At the rear of a moving beam, two bars hold cable bands. This part carries the bars and the moving end of a cable chain, clear of the beam's end.

Datum: under the middle of the bars, at the height of the beam's top face; y to the rear. The beam is 130 mm wide and ends at y −39. It has M4 threads, 7.5 mm deep, at x ±15, y −61 and −44.

The bars are 8 mm thick, centred on y 0, and stand on this part. Their M3 threads face down at x −58, −28, 10 and 58. The chain end hangs below on two M3 screws from above, at x −38 and −29, y −20.

A carriage comes back to y −69 along the beam. Connectors on it reach y −58, passing 7.5 mm above the beam. The bars' load, with a hand pull, is 60 N downward. We make 30 a year.

The carriage leaves little height at the front, so this is a flat plate, 6 mm thick. Its front edge at y −66 stays 3 mm from the carriage, and the connectors pass 1.5 mm above it. Button-head screws in 2 mm counterbores hold it to the beam and stand only 0.2 mm proud.

It is milled from 6061-T6 and anodised. The plan is a T. A head of 130 x 16 mm gives the bars a seat as wide as the beam, and a 90 mm stem reaches forward over the beam. The 60 N load at the bars acts 39 mm behind the beam's end: 60 × 39 / (90 × 6² / 6) = 4.3 MPa.

The bar screws come from below with their heads sunk flush, and the chain's screws pass straight through from above. The inner corners have 6.5 mm radii, which suit a sturdy cutter.

CAD program (build123d, mm):

```python
"""Bar mount."""

from typing import NamedTuple
from build123d import *

BEAM_W = 130
BAR_Y = 254
LEFT_BAR_SCREWS, RIGHT_BAR_SCREWS = (28, 58), (10, 58)
BAR_MOUNT_T, BAR_MOUNT_STEM, BAR_MOUNT_HEAD, BAR_MOUNT_FRONT = 6, 90, 16, 188
BAR_MOUNT_SCREWS = (15, (193, 210))
CHAIN_Y = 243.5
CHAIN_SCREW = 9.5
CHAIN_MOVING_X = -42
CLEARANCE = {3: 3.4, 4: 4.5, 5: 5.5, 6: 6.6}
COUNTERBORE = {3: (6, 3.2), 4: (8, 4.3), 5: (9.5, 5.5), 6: (11, 6.5)}


class Holes(NamedTuple):
    """A pattern of like holes. Each mouth is a point and the way in; the first reach of the hole is tapped, counterbored or reamed to size."""
    mouths: list
    drill: float
    depth: float
    through: bool = False
    step: str = ""
    size: float = 0
    reach: float = 0


def clear(mouths, m, depth):
    return Holes(mouths, CLEARANCE[m], depth, True)


def sunk(mouths, m, depth, d=None, reach=None):
    return Holes(mouths, CLEARANCE[m], depth, True, "counterbore", d or COUNTERBORE[m][0], reach or COUNTERBORE[m][1])


def both(*values):
    return [side * v for side in (-1, 1) for v in values]


def grid(xs, ys):
    return [(x, y) for x in xs for y in ys]


def down(z, points):
    return [((x, y, z), (0, 0, -1)) for x, y in points]


def up(z, points):
    return [((x, y, z), (0, 0, 1)) for x, y in points]


def cut_holes(table):
    """Cuts a table of holes into the part being built."""
    for holes in table.values():
        with Locations(*[Plane(point, z_dir=way) for point, way in holes.mouths]):
            if holes.step:
                Cylinder(holes.size / 2, holes.reach, align=STANDING, mode=Mode.SUBTRACT)
            if holes.depth > holes.reach:
                Cylinder(holes.drill / 2, holes.depth, align=STANDING, mode=Mode.SUBTRACT)


def span(x0, x1, y0, y1, radius=0, mode=Mode.ADD):
    """A rectangle between limits, in the sketch being built."""
    with Locations(((x0 + x1) / 2, (y0 + y1) / 2)):
        if radius:
            RectangleRounded(abs(x1 - x0), abs(y1 - y0), radius, mode=mode)
        else:
            Rectangle(abs(x1 - x0), abs(y1 - y0), mode=mode)


def nearest(vertices, points):
    return [vertices.sort_by_distance((x, y, 0))[0] for x, y in points]


STANDING = (Align.CENTER, Align.CENTER, Align.MIN)
MOVING_END_SCREWS = (4, 13)
BAR_MOUNT_HOLES = {  # the origin is under the middle of the bars
    "beam screws": sunk(down(BAR_MOUNT_T, grid(both(BAR_MOUNT_SCREWS[0]), [y - BAR_Y for y in BAR_MOUNT_SCREWS[1]])), 4, BAR_MOUNT_T, reach=2),
    "chain screws": clear(down(BAR_MOUNT_T, [(CHAIN_MOVING_X + x, CHAIN_Y - CHAIN_SCREW - BAR_Y) for x in MOVING_END_SCREWS]), 3, BAR_MOUNT_T),
    "bar screws": sunk(up(0, [(-x, 0) for x in LEFT_BAR_SCREWS] + [(x, 0) for x in RIGHT_BAR_SCREWS]), 3, BAR_MOUNT_T),
}

with BuildPart() as mount:
    with BuildSketch() as outline:
        Rectangle(BEAM_W, BAR_MOUNT_HEAD)
        span(-BAR_MOUNT_STEM / 2, BAR_MOUNT_STEM / 2, BAR_MOUNT_FRONT - BAR_Y, 0)
        fillet(nearest(outline.vertices(), grid(both(BAR_MOUNT_STEM / 2), [-BAR_MOUNT_HEAD / 2, BAR_MOUNT_FRONT - BAR_Y])), 6.5)
    extrude(amount=BAR_MOUNT_T)
    cut_holes(BAR_MOUNT_HOLES)

result = mount.part
```
